We need 1,000 housings a year for a rotary drive; its plate takes 450 N axially and 550 N radially. Datum: output axis, 52.5 mm above the base, and front face (x right, y up). Machines use four M8 on an 85 square, also passing M6 bolts, and two M8 with 12 mm sleeves per side, 50 apart, 12.5 back. A 58 mm bearing stack runs 18 back; its retainer takes four M4 at 45° and 4 mm dowels at 90° and 270° on a 66 circle. An 84 mm seal round a 78 ring wipes 5 ahead; a 4 mm pin orbits at radius 35.5 to 6.5 back, past an M8x1 switch from below, 5.3 back. Behind run a 56.7 gear and a belt, from a 28.5 loop at (−34.7, −4.9) to (0, 30). A shield takes M3 on 81x68, 37 back; the cover takes M6 on 85x50 and 4 mm dowels at ±(48, 34), 50 back.

The housing ties the machine, the plate bearings and the gear centres together, so I mill it from one block of 6061-T6 and anodise it. At 1,000 a year this avoids a casting tool. With the axis 52.5 mm up, a symmetrical body is 105 mm square.

The bearing bore runs in from the rear to a 2 mm lip of 54 mm bore, which stops the outer rings. The floor lies at 17.98 mm, so the 18 mm stack stands 0.02 proud and gets clamped. Each 7 mm bearing may be up to 0.12 narrow, which would lose that nip, so the spacer between the outer rings, nominally 4 mm, must be faced to suit the measured seat and bearings. Two narrow bearings need 4.24 mm, so it starts 4.4 mm long. A 96 mm boss, 5 high, gives the seal its track; a 6 mm wide groove clears the orbiting pin by 1 mm each side.

Behind the floor, a cross-shaped room leaves 3 mm walls and four corner pillars. The pillars hold the mounting holes, cover screws, dowels and shield seats. Pockets round the 74 mm bearing hub remove weight, with a rib left for the switch port.

The part in CadQuery (millimetres):

```python
"""Housing."""

import math
import cadquery as cq

PITCH = {2.5: 0.45, 3: 0.5, 4: 0.7, 5: 0.8, 6: 1, 8: 1.25}
TAP_DRILL = {2.5: 2.05, 3: 2.5, 4: 3.3, 5: 4.2, 6: 5, 8: 6.8}
FINE_PITCH = 1  # M8x1 of the switch port
REAM_STOCK, REAM_RUNOUT = 0.2, 0.8
EDGE, LEAD = 0.5, 0.3  # outside bevels; lead-in of small seats
LIGHT_PRESS = 0.02
SIDE, DEPTH, CORNER_D, WALL = 105, 50, 135, 3
BOSS_D, BOSS_H, WELL_D, WELL_X, LIP_D = 96, 5, 80, 2, 54
MOUNT_SQUARE, MOUNT_M, MOUNT_DEPTH = 85, 8, 16
SIDE_HOLE_SPAN, SIDE_HOLE_X, SIDE_HOLE_DEPTH = 50, -12.5, 12
SLEEVE = {5: (7, 1.6), 6: (9, 2.1), 8: (12, 2.6)}
PILLAR_X, PILLAR_Y, PILLAR_R, ROOM_R = 37.5, 19, 5, 5.5  # corner pillars in the gear room
HUB_D, POCKET_SPAN, POCKET_FLOOR_X = 74, 63, -10  # bearing hub and the pockets round it
COVER_SCREW_SPAN, COVER_SCREW_DEPTH = (85, 50), 13
DOWEL_D = 4
DOWEL_IN = 9
DOWELS = [(48, 34), (-48, -34)]
SHIELD_X = -37
SHIELD_SCREW_SPAN, SHIELD_SCREW_DEPTH, SHIELD_SEAT_W = (81, 68), 6, 7
MAIN = (45, 58, 7)  # bearing 6809: bore, outside, width
SPACER_L = 4
BEARINGS_X = -2 * MAIN[2] - SPACER_L
NIP = 0.02  # the outer rings stand so far proud of the floor, within 0.01
FLOOR_X = BEARINGS_X + NIP
RETAINER_CIRCLE = 66
RETAINER_DEPTH = 8.1
RETAINER_KEY_IN = 5
TARGET_R = 35.5
TRACK_W, TRACK_X = 6, -7
SWITCH_M, SWITCH_X, SWITCH_DEPTH, SWITCH_RIB = 8, -5.3, 15.5, 15


def polar(r, angle):
    return r * math.cos(math.radians(angle)), r * math.sin(math.radians(angle))


def circle_of(d, count, start=0):
    return [polar(d / 2, start + 360 * k / count) for k in range(count)]


def corners(w, h, y=0):
    return [(sx * w / 2, y + sy * h / 2) for sx, sy in ((1, 1), (-1, 1), (-1, -1), (1, -1))]


MOUNT_HOLES, COVER_SCREWS = corners(MOUNT_SQUARE, MOUNT_SQUARE), corners(*COVER_SCREW_SPAN)
RETAINER_SCREWS, RETAINER_DOWELS = circle_of(RETAINER_CIRCLE, 4, 45), circle_of(RETAINER_CIRCLE, 2, 90)
SHIELD_SCREWS = corners(*SHIELD_SCREW_SPAN)


def from_front(z, places):
    return [cq.Location((x, y, z)) for x, y in places]


def from_rear(z, places):
    return [cq.Location((x, y, z), (1, 0, 0), 180) for x, y in places]


def bore(body, places, d, depth, lead=0.0):
    """Flat-bottomed holes, from each place along its -Z, with a lead-in."""
    drill = cq.Workplane("XY").circle(d / 2).extrude(-depth)
    if lead:
        cone = cq.Solid.makeCone(d / 2 + lead, d / 2, lead, cq.Vector(0, 0, 0), cq.Vector(0, 0, -1))
        drill = drill.union(cq.Workplane(obj=cone))
    tool = drill.val()
    return body.cut(cq.Workplane("XY").pushPoints(places).eachpoint(lambda loc: tool.moved(loc)))


def tap_drill_depth(m, depth):
    return depth + 2.5 * PITCH[m]


def tapped(body, places, m, depth):
    """Blind tapped holes: the thread, and the core hole that runs on under it."""
    body = bore(body, places, m, depth)
    return bore(body, places, TAP_DRILL[m], tap_drill_depth(m, depth))


def reamed(body, places, d, depth):
    """Blind reamed holes, with the drilled room for the reamer's lead."""
    body = bore(body, places, d, depth, LEAD)
    return bore(body, places, d - REAM_STOCK, depth + REAM_RUNOUT)


def level(z):
    return cq.Workplane("XY", origin=(0, 0, z))


def gear_room(z, depth):
    """The room for gears and belt: a cross between the four corner pillars."""
    inside = SIDE / 2 - WALL
    room = (
        level(z).rect(2 * inside, 2 * PILLAR_Y).extrude(depth)
        .union(level(z).rect(2 * PILLAR_X, 2 * inside).extrude(depth))
    )
    room = (
        room.edges("|Z")
        .filter(lambda e: max(abs(e.Center().x), abs(e.Center().y)) < inside - 1)
        .fillet(PILLAR_R)
    )
    return (
        room.edges("|Z")
        .filter(lambda e: max(abs(e.Center().x), abs(e.Center().y)) > inside - 0.1)
        .fillet(ROOM_R)
    )


def hub_pockets(z, depth):
    """Lightening pockets between the bearing hub and the wall."""
    return (
        level(z).rect(POCKET_SPAN, SIDE - 2 * WALL).extrude(depth)
        .union(level(z).rect(SIDE - 2 * WALL, 2 * PILLAR_Y).extrude(depth))
        .cut(level(z).circle(HUB_D / 2).extrude(depth))
        .cut(level(z).center(0, -SIDE / 4).rect(SWITCH_RIB, SIDE / 2).extrude(depth))
        .edges("|Z")
        .filter(lambda e: abs(e.Center().y) > 1)  # the corners, not the seam of the hub
        .fillet(ROOM_R)
    )


def shield_ears(z, depth, width):
    """Four tongues that reach from the gear room into the pillars."""
    return (
        level(z)
        .pushPoints([(x - math.copysign(width / 2, x), y) for x, y in SHIELD_SCREWS])
        .slot2D(2 * width, width)
        .extrude(depth)
    )


def target_track(z, depth):
    return level(z).circle(TARGET_R + TRACK_W / 2).circle(TARGET_R - TRACK_W / 2).extrude(depth)


SWITCH_PORT = cq.Location((0, -SIDE / 2, SWITCH_X), (1, 0, 0), 90)

side_holes = [
    cq.Location((way * SIDE / 2, y, SIDE_HOLE_X), (0, 1, 0), way * 90)
    for way in (1, -1)
    for y in (SIDE_HOLE_SPAN / 2, -SIDE_HOLE_SPAN / 2)
]

p = (
    cq.Workplane("XY")
    .rect(SIDE, SIDE)
    .extrude(-DEPTH)
    .intersect(cq.Workplane("XY").circle(CORNER_D / 2).extrude(-DEPTH))
    .faces(">Z").edges().chamfer(EDGE)
    .union(cq.Workplane("XY").circle(BOSS_D / 2).extrude(BOSS_H))
    .faces(">Z").edges().chamfer(EDGE)
)
p = bore(p, from_front(BOSS_H, [(0, 0)]), WELL_D, BOSS_H - WELL_X)
p = bore(p, from_front(WELL_X, [(0, 0)]), LIP_D, WELL_X)
p = p.cut(gear_room(FLOOR_X, -DEPTH - FLOOR_X))
p = p.cut(hub_pockets(FLOOR_X, POCKET_FLOOR_X - FLOOR_X))
p = bore(p, from_rear(FLOOR_X, [(0, 0)]), MAIN[1], -FLOOR_X, EDGE)
p = bore(p, from_front(0, MOUNT_HOLES), TAP_DRILL[MOUNT_M], DEPTH)
p = bore(p, from_front(0, MOUNT_HOLES), MOUNT_M, MOUNT_DEPTH)
p = bore(p, side_holes, *SLEEVE[MOUNT_M], LEAD)
p = tapped(p, side_holes, MOUNT_M, SIDE_HOLE_DEPTH)
p = tapped(p, from_rear(-DEPTH, COVER_SCREWS), 6, COVER_SCREW_DEPTH)
p = reamed(p, from_rear(-DEPTH, DOWELS), DOWEL_D - LIGHT_PRESS, DOWEL_IN)
p = tapped(p, from_rear(FLOOR_X, RETAINER_SCREWS), 4, RETAINER_DEPTH)
p = reamed(p, from_rear(FLOOR_X, RETAINER_DOWELS), DOWEL_D - LIGHT_PRESS, RETAINER_KEY_IN)
p = p.cut(shield_ears(SHIELD_X, -DEPTH - SHIELD_X, SHIELD_SEAT_W))
p = tapped(p, from_rear(SHIELD_X, SHIELD_SCREWS), 3, SHIELD_SCREW_DEPTH)
p = p.cut(target_track(WELL_X, TRACK_X - WELL_X))
p = bore(p, [SWITCH_PORT], SWITCH_M, SWITCH_DEPTH)
p = bore(p, [SWITCH_PORT], SWITCH_M - FINE_PITCH, SWITCH_DEPTH + 2.5 * FINE_PITCH)

result = p
```
